A towed ball launcher has a fixed 12 mm axle through two sheet tabs. Something must hold each transport wheel out from its tab, so that the wheel runs in its slot in the housing.

Distances are from the machine's middle, along the axle. The tab's outer face is at 77.5 mm, and its hole is 12.2 mm. The washer beside the wheel, 13 mm inside and 24 mm outside, must have its inner face at 132.5 mm. A clip on the axle, outside the wheel, keeps everything on.

The axle carries the weight; this part sees only side thrust, say 100 N when a wheel scrapes a kerb. Grit and water reach it. One goes on each side, 600 a year in all.

Only the length needs care: 132.5 less 77.5 is 55 mm. A plain tube, slipped over the axle, does the job and needs no fixing, since the wheel's clip traps it.

I choose stock aluminium tube, 16 mm outside and 13 mm inside. The bore leaves 1 mm on the axle, so it slides on even with some dirt there. The 1.5 mm wall bears on the tab outside its 12.2 mm hole at one end, and on the washer at the other. Its section is 68 mm², so 100 N of side thrust makes 1.5 MPa.

Sawing to length and tumbling the burrs off is all the work. Turning it from bar would give the same part for more money. 6063 stands water without a coating.

The part in CadQuery (millimetres):

```python
"""Axle spacer. z runs outward along the axle, from the tab's outer face: z = 0 is 77.5 from the machine's middle."""

import cadquery as cq

axle_spacer = (13, 16, 55)

bore, outside, height = axle_spacer

result = cq.Workplane("XY").circle(outside / 2).circle(bore / 2).extrude(height)
```
